Twice in every cycle of an air slide, a pin under its aluminium bar strikes the flat tip of an M3 set screw, once in each direction, with about 475 N. The screws' axis lies 2.5 mm below the bar's underside. The pin is bonded into a hole in the bar with a 0.3 mm lead-in at its mouth, in a web 4.6 mm wide, with 12.1 mm of bar above the underside. Below the bar it moves along a slot 4.1 mm wide with its floor 4.3 mm down; 1,200 pins are needed a year.

The pin is a short cantilever that is bent both ways in every cycle. It is turned from 100Cr6, hardened to 56 HRC and ground on its round. At 3.5 mm it has 0.3 mm of room on each side in the slot and still fits the web. The force acts 2.8 mm from the supported part of the hole, so bending is 475 x 2.8 / 4.21 = 316 MPa.

It is 11 mm long: 7.1 mm in the bar and 3.9 mm below it, 0.4 mm short of the slot's floor.

A round pin would meet the screw on a line. Two flats, 3 mm across, give face contact instead. They are straight for 2.7 mm, enough for the screw's tip, then run out in a 2 mm radius cut with a ball mill. The run-out ends 0.2 mm below the bar, so the most heavily bent section is fully round and has no notch.

The part in CadQuery (millimetres):

```python
"""Stop pin. Origin: the middle of its free end."""

import cadquery as cq

EDGE = 0.25  # edge break
PIN_D = 3.5
PIN_L = 11
PIN_FLATS, PIN_FLAT_L, PIN_RUN_OUT_R = 3, 2.7, 2  # the stop screws meet it face to face; the flats run out without a notch

stop = cq.Workplane("XY").circle(PIN_D / 2).extrude(PIN_L).edges("%CIRCLE").chamfer(EDGE)

flats = (
    cq.Workplane("XZ")
    .pushPoints([(k * (PIN_FLATS / 2 + PIN_RUN_OUT_R), 0) for k in (-1, 1)])
    .slot2D(2 * PIN_FLAT_L + 2 * PIN_RUN_OUT_R, 2 * PIN_RUN_OUT_R, 90)
    .extrude(PIN_D, both=True)
)

result = stop.cut(flats)
```
